- Presses on the ends of three transformer coils and keeps them away from the earthed steel clamp. One lies on each side of the core, at top and bottom.
- Datum: the coils' end plane and the core's middle plane.
- The coils stand 350 mm apart. Each has a low-voltage winding of 212 to 254 mm diameter and an 11 kV winding of 278 to 336 mm, with an oil duct between.
- The core's side is 95 mm from the middle plane. The clamp's flange lies 47 mm beyond the coil ends, from 95 to 146 mm out.
- M12 tie rods pass 124 mm out, midway between coils.
- At one place, two copper bars 40 mm wide leave each coil sideways, between 13 and 36 mm from its end.
- On one block, a lead rack joins the outer face, 150 mm out.
- It works in hot mineral oil. 480 a year.

The gap between coil and clamp must carry pressure and insulate 11 kV, while oil and copper pass through it. Densified wood does this in hot oil, and it can be sawn, drilled and routed without a mould.

The block is 1060 mm long, 53 mm wide and 47 mm high, so it fills the gap to the clamp. Its inner face stands 2 mm off the core.

Three grooves, 100 mm wide and 38 mm deep, face the coils. Each opens over the oil duct between the windings, which a plain block would cover there. A 40 mm copper bar has 30 mm free on each side in the groove, and the upper bar has 2 mm above it. Beside the grooves the wood bears on both windings. Above them 9 mm remain and keep the block in one piece.

Two 13.5 mm holes pass the tie rods. All four blocks have the same grooves, so one piece fits every place.

CAD program (build123d, mm):

```python
"""Coil block. Presses the ends of the coils; oil and the LV leads pass through its grooves."""

from build123d import *

CLEAR = {4: 4.5, 5: 5.5, 6: 6.6, 8: 9, 10: 11, 12: 13.5, 16: 17.5}  # clearance hole for each thread
CORE_D = 190
LIMB_PITCH = 350
COIL_BLOCK_H = 47
COIL_BLOCK_W = 55
OIL_GROOVE = (100, 38)
CLAMP_L = 1060
TIE_ROD_X = 124
X, Y, Z = Vector(1, 0, 0), Vector(0, 1, 0), Vector(0, 0, 1)
CUT = Mode.SUBTRACT
CENTRE = [(0, 0)]


def about(size, middle=0):
    """The two ends of a size that lies about a middle."""
    return middle - size / 2, middle + size / 2


def row(count, pitch, middle=0):
    return [middle + (k - (count - 1) / 2) * pitch for k in range(count)]


def grid(firsts, seconds):
    return [(a, b) for a in firsts for b in seconds]


def circles(d, spots=CENTRE):
    with BuildSketch() as sketch:
        with Locations(*spots):
            Circle(d / 2)
    return sketch.sketch


def rectangles(w, h, spots=CENTRE, radius=0, angle=0):
    with BuildSketch() as sketch:
        with Locations(*spots):
            RectangleRounded(w, h, radius, rotation=angle) if radius else Rectangle(w, h, rotation=angle)
    return sketch.sketch


def pad(axis, span, section, mode=Mode.ADD):
    """Extrudes a sketch along an axis, from one end of the span to the other."""
    plane, way = {"X": (Plane.YZ.offset(span[0]), X), "Y": (Plane.XZ.offset(-span[0]), Y), "Z": (Plane.XY.offset(span[0]), Z)}[axis]
    extrude(plane.location * section, amount=span[1] - span[0], dir=way, mode=mode)


def pocket(axis, span, section):
    pad(axis, span, section, CUT)


def holes(axis, span, d, spots=CENTRE):
    if spots:
        pocket(axis, span, circles(d, spots))


def block(xs, ys, zs, mode=Mode.ADD):
    with Locations((sum(xs) / 2, sum(ys) / 2, sum(zs) / 2)):
        Box(abs(xs[1] - xs[0]), abs(ys[1] - ys[0]), abs(zs[1] - zs[0]), mode=mode)


xs = (CORE_D / 2 + 2, CORE_D / 2 + COIL_BLOCK_W)
with BuildPart() as part:
    block(xs, about(CLAMP_L), (0, COIL_BLOCK_H))
    pocket("X", xs, rectangles(OIL_GROOVE[0], 2 * OIL_GROOVE[1], grid(row(3, LIMB_PITCH), [0])))
    holes("Z", (0, COIL_BLOCK_H), CLEAR[12], grid([TIE_ROD_X], row(2, LIMB_PITCH)))

result = part.part
```
